A walking exoskeleton has a bracket behind the left hip that swings 17 degrees out and 10 in about a fore-and-aft axis. It carries a circuit board and loose wires, which need a cover that swings with it.

From the middle of the hip axis, x outward, y rearward, z up:
- The swing axis is at x = 82, z = 0. A fixed drum of radius 69 surrounds it and ends at y = 252.5.
- The bracket's ear lies behind the drum, its rear face at y = 271. Wires leave its centre, turn outward and must stay loose.
- The board's box reaches x = 248 and z = ±48.
- A second drum, radius 55, stands upright at x = 208, y = 160.
- The bracket has M4 threads in its rear face at x = 156, z = ±30.
- A fixed housing passes above, nowhere nearer than 73 mm to the swing axis.

Indoors, wiped with disinfectant, touched by hands. 50 a year.

The cover bears no load beyond a hand, but it has to follow two drums and a box in one skin. At 50 a year a mould for that shape would not repay, so I print it in PA12 powder and paint it.

Around the swing axis it is a dome of radius 69, the same as the fixed drum. Being round, it stays in line with the drum at every angle and keeps 4 mm from the housing above. Its rim starts at y = 253.3, which leaves 0.8 mm to the drum. The dome rises to y = 282; with a 2.5 mm wall, 8.5 mm stay free behind the ear's middle, so the loose wires do not rub.

The rest is a box 102 mm high round the board, with its outer edges rounded. It is cut back to a radius of 56 round the upright drum, 1 mm clear. The outer wall ends blunt at y = 191, since a wall run on to the drum would taper to a feather edge. Two M4 button screws hold it from behind.

CAD program (OpenSCAD, mm):

```openscad
// Left bracket cover.

$fn = 96;
eps = 0.01;

clearance = 4.5; // M4, ISO 273 medium
drum_r = 110 / 2;
drum_gap = drum_r + 0.7; // what a link leaves round a drum
wall = 2.5; // printed covers
abduction_x = 82;
abduction_face = 253;
rotation_x = 208;
rotation_y = 160;
pelvis_r = 138 / 2;
bracket_ear = 18;
bracket_back = abduction_face + bracket_ear;

cover_back = bracket_back + wall;
cover_foot = [264.4, 150]; // the slanted side runs from here to the corner
cover_corner = [240, cover_back];
cover_corner_r = 17;
cover_edge_r = 8;
cover_front = 177;
cover_half = 51;
cover_dome = 282;
cover_lip = 191; // y where its outer wall ends blunt at the drum
screw_x = 156;
screw_z = 30;

function unit(v) = v / norm(v);

// Half the angle at corner p between its neighbours a and b
function half_angle(a, p, b) = acos(unit(a - p) * unit(b - p)) / 2;

// Centre of the fillet at corner p
function fillet_centre(a, p, b, r) =
    p + unit(unit(a - p) + unit(b - p)) * r / sin(half_angle(a, p, b));

// Fillet arc of n segments at corner p of a counterclockwise outline
function rounded(a, p, b, r, n) =
    let (
        half = half_angle(a, p, b),
        c = fillet_centre(a, p, b, r),
        from = p + unit(a - p) * r / tan(half) - c,
        start = atan2(from[1], from[0]),
        sweep = 180 - 2 * half
    )
    [for (i = [0:n]) let (t = start + sweep * i / n) c + r * [cos(t), sin(t)]];

// The rounded corner between the slanted side and the back, about its axis
module corner(inset) {
    half = cover_half - inset;
    r = cover_corner_r - inset;
    edge = cover_edge_r - inset;
    slant = atan2(cover_foot[0] - cover_corner[0], cover_corner[1] - cover_foot[1]);
    rotate([0, 0, slant])
        rotate_extrude(angle = 90 - slant, $fn = 48)
            polygon(concat(
                [[0, -half]],
                rounded([0, -half], [r, -half], [r, half], edge, 8),
                rounded([r, -half], [r, half], [0, half], edge, 8),
                [[0, half]]
            ));
}

module dome(inset) {
    r = pelvis_r - inset;
    top = cover_dome - abduction_face - inset;
    shoulder = [r, 14 - 0.7 * inset];
    crown = [24, top];
    translate([abduction_x, abduction_face, 0])
        rotate([-90, 0, 0])
            rotate_extrude()
                polygon(concat(
                    [[0, 0], [r, 0]],
                    rounded([r, 0], shoulder, crown, cover_edge_r - inset, 6),
                    rounded(shoulder, crown, [0, top], 60, 4),
                    [[0, top]]
                ));
}

module bracket_cover_body(inset) {
    half = cover_half - inset;
    left = abduction_x + inset;
    c = fillet_centre(cover_foot, cover_corner, [abduction_x, cover_back], cover_corner_r);
    foot = c + cover_foot - cover_corner;
    hull() {
        for (p = [c, foot, [left, c[1]]])
            translate([p[0], p[1], 0])
                corner(inset);
        translate([left, foot[1], -half])
            cube([1, 1, 2 * half]);
    }
    dome(inset);
}

module box(x0, x1, y0, y1) {
    translate([x0, y0])
        square([x1 - x0, y1 - y0]);
}

module left_bracket_cover() {
    inner = abduction_x + pelvis_r + 1;
    difference() {
        bracket_cover_body(0);
        bracket_cover_body(wall);

        // open front, and room for the drum
        linear_extrude(height = 160, center = true) {
            box(0, inner, 100, abduction_face + 0.3);
            box(0, 300, 100, cover_front);
            box(rotation_x, 300, 100, cover_lip);
            translate([rotation_x, rotation_y])
                circle(drum_gap + 0.3);
        }

        // clearance holes
        for (z = [-screw_z, screw_z])
            translate([screw_x, bracket_back - eps, z])
                rotate([-90, 0, 0])
                    cylinder(d = clearance, h = wall + 2 * eps, $fn = 48);
    }
}

left_bracket_cover();
```
